Two sealed batteries stand end to end across a mower that works on 30 degree banks. This part keeps them from sliding sideways.

- Each battery is 151 mm long across the machine, 98 mm wide and 95 mm high, and weighs 3.6 kg.
- Foam pads 6 mm thick and 16 mm wide go under the batteries and at both outer ends. The end pads should be squeezed to 4 mm.
- A strap over each battery holds it down. Its legs stand 51 mm either side of the batteries' centre line.
- The part is welded to a flat steel deck, inside a box 365 mm wide.
- Allow for 3 g sideways.
- 300 a year.

The straps already hold the batteries down and fore and aft, so only the two ends need a stop. A strip of 1.5 mm DC01 with both ends folded up is enough, laser-cut and bent twice.

Inside, it measures 2 x 151 + 2 x 4 = 310 mm, which squeezes each end pad from 6 to 4 mm and takes up the batteries' scatter in length. It is 90 mm wide, narrower than the batteries, and so clears the straps' legs by 6 mm on each side.

The ends stand 25 mm high, enough for a 16 mm pad above the bend. At 3 g both batteries push with 7.2 x 3 x 9.81 = 212 N, about 15.5 mm above the floor. On a section of 90 x 1.5 mm that is 97 MPa, without counting any help from straps and friction.

The model, in build123d:

```python
"""Battery tray. Its upturned ends hold the batteries sideways through a pad each"""

from build123d import *

PANEL_T, PANEL_R = 1.5, 1.5  # the tray's gauge and inside bend radius
BATTERY_L = 151
BATTERY_W = 98
PAD_W = BATTERY_W - 8
PAD_FITTED = 4
TRAY_H = 25


def folded(points, t, r, plane):
    """Section of sheet t thick along a centre line, with bends of inside radius r."""
    with BuildSketch(plane) as section:
        with BuildLine():
            FilletPolyline(*points, radius=r + t / 2)
        trace(line_width=t)
    return section.sketch


half, t = BATTERY_L + PAD_FITTED + PANEL_T / 2, PANEL_T
with BuildPart() as tray:
    extrude(folded([(-half, TRAY_H), (-half, t / 2), (half, t / 2), (half, TRAY_H)], t, PANEL_R, Plane.YZ), amount=PAD_W / 2, both=True)

result = tray.part
```
